The chest belt of a standing and walking aid steadies the wearer's trunk. It needs a pad between belt and ribs.

Belt, as worn: 50 mm high, flat for 90 mm across the back, then curving forward on both sides at an inside radius of 131 mm to a buckle in front. At the middle of the back a clamp plate, 50 mm high and 24 mm wide, stands 4 mm proud of the belt's inner face, and the wearer must not feel it. The pad's middle sits 16 mm above the belt's. Keep at least 150 mm open in front, so that the belt can be drawn in for slim wearers.

A leaning trunk presses with 200 N on about 200 mm of the belt's length. The pad is washed between patients. 60 a year.

On the belt alone, 200 N over 200 x 50 mm would be 20 kPa against the ribs. The pad is 100 mm high, but soft foam does not carry the load out to its edges: through 10 mm of foam it spreads by about 10 mm above and below the belt, and 200 N over 200 x 70 mm is still about 14 kPa. The pad reaches 41 mm above the belt and 9 mm below it, so both of the belt's edges stay off the ribs.

The foam is 10 mm thick because of the clamp plate: with the plate let 4 mm into it, 6 mm of foam is still left over it. Under a plain strip the plate would squeeze the foam by up to 40% or push it out into a lump of up to 4 mm, and the wearer would feel it. So the pad's outer face has a recess at the middle of the back, 28 mm wide, 86 mm high and 4 mm deep, which takes the plate with the pad either way up.

I die-cut the pad from faced foam, a strip about 790 mm long, and set it to its curve over a warm former. For the recess the foam is glued up from two layers, 4 mm outside and 6 mm inside, with a window die-cut in the outer one. The outside takes the belt's 131 mm radius, the inside 121 mm. It is flat for 90 mm at the back, then wraps 150° forward on each side and ends in 20 mm straights. That leaves about 175 mm open in front. Corners of 16 mm keep the ends from digging in. It sticks to the belt with hook-and-loop tape and peels off for washing.

CAD program (OpenSCAD, mm):

```openscad
// Chest pad. It lies on its back: the origin is the middle of its outer face, Y is up as worn and +Z runs forward.

$fn = 360;

LOOP_R = 121;
FOAM_T = 10;
CHEST_FLAT = 45;
TRUNK_PAD_H = 100;
TRUNK_PAD_WRAP = 150;
PLATE_RECESS = [28, 86, 4];  // width, height and depth: for the belt's clamp plate, with the pad either way up
eps = 0.01;

function reverse(list) = [for (i = [len(list) - 1 : -1 : 0]) list[i]];

// One face of a strip's arm, from the end of the flat to the tip.
function arm(way, depth, t, flat, r, angle, straight) =
    let (
        bend = r + t - depth,
        arc = [for (i = [0 : angle]) [flat + bend * sin(i), r + t - bend * cos(i)]],
        tip = arc[angle] + straight * [cos(angle), sin(angle)]
    )
    [for (p = concat(arc, [tip])) [way * p.x, p.y]];

// What a rounded corner leaves of its square, with the corner itself at the origin.
module corner_waste(r) {
    difference() {
        translate([-r, -r]) square(r + eps);
        translate([-r, -r]) circle(r);
    }
}

// A bent strip. Its outer face lies on z = 0, flat to either side of x = 0; both arms curl up by an inside radius and an angle, then run straight.
module band(t, width, flat, r, angle, straight, corner) {
    difference() {
        rotate([90, 0, 0])
            linear_extrude(width, center = true)
                polygon(concat(
                    arm(1, 0, t, flat, r, angle, straight),
                    reverse(arm(1, t, t, flat, r, angle, straight)),
                    arm(-1, t, t, flat, r, angle, straight),
                    reverse(arm(-1, 0, t, flat, r, angle, straight))
                ));
        for (end = [0, 1], side = [0, 1])
            mirror([end, 0, 0]) mirror([0, side, 0])
                translate([flat, 0, r + t])
                    rotate([0, -angle, 0])
                        translate([straight, width / 2, -r - t - eps])
                            linear_extrude(t + 2 * eps)
                                corner_waste(corner);
    }
}

module rounded_rectangle(width, height, r) {
    offset(r) square([width - 2 * r, height - 2 * r], center = true);
}

difference() {
    band(t = FOAM_T, width = TRUNK_PAD_H, flat = CHEST_FLAT,
         r = LOOP_R, angle = TRUNK_PAD_WRAP, straight = 20, corner = 16);
    // a window in the outer layer of foam
    translate([0, 0, -eps])
        linear_extrude(PLATE_RECESS[2] + eps)
            rounded_rectangle(PLATE_RECESS[0], PLATE_RECESS[1], 6);
}
```
